Close off the open side of a pool robot's track unit, so that leaves and fingers stay out of the wheels. The cover is trim: it carries no drive load, but the owner must be able to prise it off.

Measure from the belt's outboard edge, midway between two axles 290 mm apart. The belt loop's inner face has a radius of 61.7 mm round each axle, with straight runs between. The belt moves, so keep off its edge. Round discs of 18 mm radius are screwed to the axles and stand still, their outer faces 5.5 mm inboard. The wheels turn round them, and each carries three screw heads on a 48 mm radius, which reach 2 mm outboard.

Two posts stand 48 mm either side of the middle, with flat tops 24 mm long and 44 mm high, 12 mm inboard. Each top is 2.7 mm thick and has a window 11 mm long and 30 mm high for fastening.

Nothing may stand more than 12 mm outboard. The part sees sun, chlorine and knocks against pool steps. 60,000 a year.

Sun and a visible surface lead to ASA, injection moulded, with the fastening moulded in.

The cover is a crowned oval of 415 x 125 mm with a 2.4 mm wall. Its 62.5 mm end radius just overlaps the belt's inner face, and its rim, while nothing presses on it, stays 1 mm outboard of the moving edge. The crown rises 7.5 mm, which stiffens the long panel and keeps it inside the 12 mm limit. A shallow field lies along the middle. The panel's inside clears the wheels' screw heads by 1.7 mm.

Four hooks, two to a post, snap under the window's end walls with 0.7 mm of catch. They are 2 mm thick and flex over 16 mm below a thicker root, so snapping strains them by 1.5 x 2 x 0.7 / 16², or 0.8 %. Their sloping backs let the cover be prised off without breaking them.

Ribs beside the hooks rest on the posts' tops and set the depth. Two collars fit round the axle discs with 0.25 mm of play. Alone they wouldn't hold the panel's ends off the belt: these overhang the outer ribs by 150 mm, and with a section of about 650 mm⁴ and 2,200 MPa for ASA, each newton at the tip would bend them by 150³ / (3 x 2,200 x 650), or 0.8 mm, so that less than 2 N would press the rim onto the moving edge. So each collar has four ribs inside it, 1.4 mm thick and 10.5 mm deep, which end 0.2 mm off the disc's outer face and start 6 mm from the axle's centre, clear of the screw. The tip sinks by 0.35 mm until they touch; from there it overhangs the disc by 45 mm, and each newton bends it by 45² x 150 / (3 x 2,200 x 650), or 0.07 mm. It thus takes about 10 N before the rim rubs, and a pool wall alongside, which meets the crown within 26 mm of the axle, bears on the discs. A wall met at 10 degrees touches the crown some 50 mm from the axle, and a step's corner can hit the tip itself: a harder push there still rubs the rim on the belt. The 12 mm limit leaves 3 mm for a higher crown, which would make the panel about 2.5 times as stiff, so that the tip took some 25 N. But each track can push with over 50 N, so the risk would remain, and the robot would be 6 mm wider: the crown stays at 7.5 mm. Slides in the mould form the hooks' undercuts.

The model, in CadQuery:

```python
"""Side cover."""

import math
import cadquery as cq

DRAFT = 1
WHEELBASE = 290
STUB_END = 190
CLIP_POSTS, CLIP_SPAN, CLIP_SEAT, CLIP_BARB = (-48, 48), 15, 186.5, 0.7
COVER_X, COVER_R, COVER_CROWN, COVER_FIELD, COVER_WALL = 199.5, 62.5, 7.5, 25, 2.4


def lean(height, draft=DRAFT):
    return abs(height) * math.tan(math.radians(draft))


def pad(x0, x1, y0, y1, z0, z1, draft=DRAFT):
    """A rib, pad or pocket with that outline at z0, which narrows toward z1."""
    width, length = abs(x1 - x0), abs(y1 - y0)
    less = 2 * lean(z1 - z0, draft)
    return (
        cq.Workplane("XY", origin=((x0 + x1) / 2, (y0 + y1) / 2, z0))
        .rect(width, length)
        .workplane(offset=z1 - z0)
        .rect(width - less, length - less)
        .loft(ruled=True)
    )


def slab(points, start, end):
    """An outline, drawn out from start to end along the plane's normal."""
    return cq.Workplane("YZ", origin=(start, 0, 0)).polyline(points).close().extrude(end - start)


def turned(points, at=(0, 0, 0)):
    """A body of revolution from (radius, height) points."""
    return cq.Workplane("XZ", origin=at).polyline(points).close().revolve(360, (0, 0), (0, 1))


def cover_body(depth):
    """The crowned oval; z = 0 is its rim."""
    high, r, foot = COVER_CROWN - depth, COVER_R - depth, -depth
    profile = (
        cq.Workplane("YZ", origin=(WHEELBASE / 2, 0, 0))
        .moveTo(r - 0.1, foot + 1.5)
        .lineTo(r, foot)
        .lineTo(0, foot)
        .lineTo(0, high - 0.9)
        .lineTo(COVER_FIELD - 0.8, high - 0.9)
        .lineTo(COVER_FIELD + 0.6, high)
        .threePointArc((46, high - 1.6), (r - 1.6, 2.9 - 0.8 * depth))
        .close()
    )
    end = profile.revolve(180, (0, 0), (0, -1))
    half = end.union(profile.toPending().extrude(-WHEELBASE))
    return half.union(half.rotate((0, 0, 0), (0, 0, 1), 180))


def cover_clips():
    """Hooks that snap behind the posts' end walls; their 60 degree backs let the cover be prised off."""
    seat, back = CLIP_SEAT - COVER_X - 2.8, CLIP_SPAN - 0.05
    side = [
        (back - 2.2, 5.5),
        (back + CLIP_BARB, 5.5),
        (back + CLIP_BARB, 0),
        (back, 0),
        (back, seat),
        (back + CLIP_BARB, seat - 0.4),
        (back + CLIP_BARB, seat - 1.1),
        (back - 0.6, seat - 4),
        (back - 1.7, seat - 4),
    ]
    hooks = []
    for y in CLIP_POSTS:
        for s in (1, -1):
            hook = slab([(s * v, z) for v, z in side], y - 6, y + 6)
            hooks.append(hook.intersect(pad(y - 5.2, y + 5.2, -30, 30, 6, seat - 5)))
    return hooks


cover = cover_body(0).cut(cover_body(COVER_WALL))
for hook in cover_clips():
    cover = cover.union(hook)
for y in CLIP_POSTS:
    for s in (1, -1):
        cover = cover.union(pad(y + s * 9 - 0.9, y + s * 9 + 0.9, -14, 14, 5, CLIP_SEAT - COVER_X, draft=0.55))

low = STUB_END + 0.8 - COVER_X
for y in (-WHEELBASE / 2, WHEELBASE / 2):  # collars over the wheel discs
    cover = cover.union(turned([(18.25, low), (19.6, low), (19.9, 5), (18, 5)], (y, 0, 0)))

stop = STUB_END + 3.2 - COVER_X  # 0.2 mm off the discs' outer faces
for y in (-WHEELBASE / 2, WHEELBASE / 2):  # ribs that bear on the discs and keep the cover's ends off the belt
    for s in (1, -1):
        cover = cover.union(pad(y + s * 6, y + s * 19, -0.7, 0.7, 5, stop, draft=0.55))
        cover = cover.union(pad(y - 0.7, y + 0.7, s * 6, s * 19, 5, stop, draft=0.55))

result = cover
```
